- Protects the cable conduit on the outside of a camera robot's arm from knocks, and hides its clamps.
- Datum: the arm's flat outer face; x across, z along the arm.
- Four posts, 55 mm high with M5 threads, stand at x ±32, z 305 and z 515.
- Two conduit clamps stand at z 268 and z 552. Each is 60 mm wide, 30 mm long and 54 mm high with its screw heads.
- The conduit enters and leaves along z, so both ends stay open.
- Loads are a shoulder or a lamp stand pushed against it. The arm swings quickly, so low mass is welcome.
- A fitter takes it off to reach the conduit.
- Indoor studio; one per robot, 100 a year.

A channel does this with one sheet and two bends. I take 2 mm 5052-H32, which is light and bends well over the 4 mm inside radius used here. It is laser-cut, holes included, and folded.

The web rests on the four posts, 55 mm above the arm, so it clears the clamps' screw heads by 1 mm. The channel is 90 mm wide outside and 86 mm inside, which leaves 13 mm beside each clamp. It runs from z 250 to 568 and so covers both clamps, which reach from 253 to 567.

The sides are 46 mm high over the web. They stop 11 mm short of the arm, so the guard touches nothing but its posts, and they stiffen the web against a push. Four 5.5 mm holes take M5 screws from outside, and the guard lifts straight off.

The part in CadQuery (millimetres):

```python
"""Harness guard. A channel along Y, which is the brief's z; the outside of its web lies on Z = 0 and the arm's face on Z = 57."""

import cadquery as cq


def grid(us, vs):
    return [(u, v) for u in us for v in vs]


def both(size):
    return -size, size


CLEAR = {2.5: 2.9, 3: 3.4, 4: 4.5, 5: 5.5, 6: 6.6, 8: 9, 10: 11, 12: 13.5, 16: 18}
COVER_POSTS = grid(both(32), (305, 515))
GUARD_W = 90
GUARD_H = 46
GUARD_T = 2
GUARD_R = 4
GUARD_START = 250
GUARD_END = 568


def trough(width, floor, r):
    """A block from the floor up to the guard's rim, its two lower long edges rounded."""
    return (
        cq.Workplane("XY", origin=(0, GUARD_START, floor))
        .box(width, GUARD_END - GUARD_START, GUARD_H - floor, centered=(True, False, False))
        .edges("|Y and <Z")
        .fillet(r)
    )


guard = trough(GUARD_W, 0, GUARD_R + GUARD_T).cut(trough(GUARD_W - 2 * GUARD_T, GUARD_T, GUARD_R))

screws = cq.Workplane("XY").pushPoints(COVER_POSTS).circle(CLEAR[5] / 2).extrude(GUARD_T)

result = guard.cut(screws)
```
